The tilt axis of a waterjet head needs a driven pulley on the hollow input of its reducer, turning at 3,000 rpm with up to 0.5 N m. Measured from the input's end face, its 27 mm collar runs 6.1 mm back and the reducer's body begins 6.5 mm back, a cap closes the space 10.5 mm in front, and the room is 58 mm across; the end face has a 14 mm bore, which a sleeve passes through, and six M3 threads 4.5 deep on 20.5 mm. A 9 mm wide, 5 mm pitch round-tooth belt, centred 2 mm in front of that face, comes from a flanged 24-tooth motor pulley and must drive 1 to 1, in a dry, closed space, in 200 heads a year.

One to one with the motor means 24 teeth, which gives 37.1 mm over the tips. The belt pull is small: 0.5 N m on a 19.1 mm pitch radius is 26 N. Aluminium is therefore enough, and it keeps the fast-turning inertia low. The blank is turned and the teeth are milled. The grooves are 3.2 mm wide, and their edges at the tips are rounded to 0.4 mm, along the whole width of the rim. Sharp edges would bite about 0.1 mm into the rounded roots of the belt's teeth on each side and wear them.

The toothed rim is 12 mm wide for the 9 mm belt. It has no flanges, because the motor pulley's flanges already guide the belt, and an endless belt can then slip on from the side.

A 27 mm recess 4 mm deep centres the pulley on the input's collar. Behind it a 4 mm web lies against the end face and takes six M3 x 8 screws, which reach 4 mm into the threads. A second recess, also 4 mm deep, sinks the 3 mm screw heads. The rim ends 8 mm in front of the end face, 2.5 mm short of the cap. A 14 mm hole keeps the axis open.

The part in FreeCAD (millimetres):

```python
"""A pulley. z = 0 is the rim's edge on the reducer's side; the input's end face lies at z = 4, and the cap is above."""

import math
import FreeCAD as App
import Part
from FreeCAD import Vector

CLEAR = {3: 3.4, 4: 4.5, 5: 5.5, 6: 6.6}  # ISO 273 medium
LEAD = 0.5  # lead-in chamfer of bores and spigots
BELT_PITCH = 5
BELT_LAND = 0.57
GROOVE_DEPTH, GROOVE_TOP, GROOVE_BOTTOM, GROOVE_R = 2.16, 3.25, 3.05, 1.48
GROOVE_EDGE_R = 0.4  # at the tips, clear of the rounded roots of the belt's teeth
PULLEY_W, PULLEY_PILOT, PULLEY_WEB = 12, 4, 4
A_GEAR = dict(flange=74, flange_t=7, pcd=64, screws=8, body=54, depth=26, out_z=19, length=52.5, bore=14, shaft=18,
              out_d=45, out_pcd=34, out_m=3, in_d=27, in_pcd=20.5)  # hollow strain wave unit, size 14
A_TEETH = 24


def ring(pcd, count, start=0):
    return [(pcd / 2 * math.cos(a), pcd / 2 * math.sin(a)) for a in (math.radians(start + 360 * k / count) for k in range(count))]


def prism(points, height):
    return Part.Face(Part.makePolygon(points + points[:1])).extrude(Vector(0, 0, height))


def half_section(outside):
    """Outside of a turned piece, as (radius, z) from the bottom up."""
    points = [Vector(r, 0, z) for r, z in [*outside, (0, outside[-1][1]), (0, outside[0][1])]]
    return Part.Face(Part.makePolygon(points + points[:1]))


def shaft_line(d, z0, z1, lead=LEAD):
    """A diameter chamfered at both ends; a negative lead gives a bore."""
    return [(d / 2 - lead, z0), (d / 2, z0 + abs(lead)), (d / 2, z1 - abs(lead)), (d / 2 - lead, z1)]


def pulley_od(teeth):
    return teeth * BELT_PITCH / math.pi - 2 * BELT_LAND


def toothed(teeth, z, width):
    radius = pulley_od(teeth) / 2
    middle = z + width / 2

    groove = prism([Vector(0.3, GROOVE_TOP / 2, z), Vector(-GROOVE_DEPTH, GROOVE_BOTTOM / 2, z),
                    Vector(-GROOVE_DEPTH, -GROOVE_BOTTOM / 2, z), Vector(0.3, -GROOVE_TOP / 2, z)], width)
    roots = [e for e in groove.Edges
             if abs(e.CenterOfMass.z - middle) < 0.01 and e.CenterOfMass.x < -GROOVE_DEPTH + 0.01]
    groove = groove.makeFillet(GROOVE_R, roots)
    groove.translate(Vector(radius, 0, 0))

    wheel = Part.makeCylinder(radius, width, Vector(0, 0, z))
    wheel = wheel.cut([groove.rotated(Vector(0, 0, 0), Vector(0, 0, 1), 360 * k / teeth) for k in range(teeth)])
    tips = [e for e in wheel.Edges
            if abs(e.CenterOfMass.z - middle) < 0.01 and math.hypot(e.CenterOfMass.x, e.CenterOfMass.y) > radius - 0.01]
    return wheel.makeFillet(GROOVE_EDGE_R, tips)


def pulley_bore(gear):
    web_top = PULLEY_PILOT + PULLEY_WEB
    return [*shaft_line(gear["in_d"], 0, PULLEY_PILOT, -LEAD)[:2], (gear["in_d"] / 2, PULLEY_PILOT), (gear["bore"] / 2, PULLEY_PILOT),
            (gear["bore"] / 2, web_top), (gear["in_d"] / 2, web_top), *shaft_line(gear["in_d"], web_top, PULLEY_W, -LEAD)[2:]]


teeth = A_TEETH
gear = A_GEAR

pulley = toothed(teeth, 0, PULLEY_W)
pulley = pulley.cut(half_section(pulley_bore(gear)).revolve(Vector(0, 0, 0), Vector(0, 0, 1), 360))
pulley = pulley.cut([Part.makeCylinder(CLEAR[3] / 2, PULLEY_WEB, Vector(x, y, PULLEY_PILOT))
                     for x, y in ring(gear["in_pcd"], 6)])

result = pulley
Part.show(result)
```
